Under a hoist hangs a level lifting beam that carries 600 kg on chains at both ends. It is held at its middle by a pad 230 mm long and 60 mm wide, welded on top. Below, chain strips are welded on pads that run from 130 to 330 mm either side of the middle; the chains hang at 163, 195, 275 and 307 mm, with half the load on each side. One end takes a welded plate for a control handle, the other a welded counterweight. People guide it by hand, so it should be light. Production is 300 a year, for a dry hall.

Bending at the middle decides the section. With each side's load shared among its chains, 2.94 kN acts at 235 mm on average, which gives 692 N m. If only the outermost chains carry, it is 904 N m.

A 60 × 60 × 4 mm square tube has a section modulus of about 14,500 mm³. The stress is then 48 MPa, or 62 in the second case. S355 has plenty in hand, also beside the welds. The tube's flat sides match the 60 mm pads and give the end pieces a square seat, which a round tube would not.

It is sawn to 660 mm, so that its ends are flush with the pads at 330 mm. It has no holes: everything is welded on. Coating follows after welding.

The model, in build123d:

```python
"""Beam, drawn standing on end: its length runs along z, with z = 0 at its middle."""

from math import radians, sin, tan
from build123d import *

BEAM = 60
BEAM_WALL = 4
BEAM_LONG = 660


def rounded_wire(corners, radii):
    edges, ends = [], []
    for before, corner, after, r in zip([corners[-1], *corners], corners, [*corners[1:], corners[0]], radii):
        a, b = (before - corner).normalized(), (after - corner).normalized()
        half = radians(a.get_angle(b)) / 2
        ends.append((corner + a * (r / tan(half)), corner + (a + b).normalized() * (r / sin(half) - r) if r else None, corner + b * (r / tan(half))))
    for (start, crown, end), following in zip(ends, [*ends[1:], ends[0]]):
        if crown is not None:
            edges.append(Edge.make_three_point_arc(start, crown, end))
        if (following[0] - end).length > 1e-6:
            edges.append(Edge.make_line(end, following[0]))
    return Wire(edges)


def outline(points, radius=0, less=()):
    """A face through corners (x, y) or (x, y, radius), less some other faces."""
    face = Face(rounded_wire([Vector(p[:2]) for p in points], [p[2] if len(p) > 2 else radius for p in points]))
    face = face if face.normal_at().Z > 0 else -face
    return face.cut(*less).faces()[0] if less else face


def about(size, centre=0):
    return centre - size / 2, centre + size / 2


def oblong(xs, ys, radius=0, less=()):
    return outline([(xs[0], ys[0]), (xs[1], ys[0]), (xs[1], ys[1]), (xs[0], ys[1])], radius, less)


def slab(face, z0, z1, mode=Mode.ADD, plane=Plane.XY):
    extrude(plane.offset(z0) * face, amount=z1 - z0, dir=plane.z_dir, mode=mode)


def brick(xs, ys, zs, radius=0, mode=Mode.ADD):
    slab(oblong(xs, ys, radius), *zs, mode)


with BuildPart() as beam:
    brick(about(BEAM), about(BEAM), about(BEAM_LONG), 2 * BEAM_WALL)
    brick(about(BEAM - 2 * BEAM_WALL), about(BEAM - 2 * BEAM_WALL), about(BEAM_LONG), BEAM_WALL, Mode.SUBTRACT)

result = beam.part
```
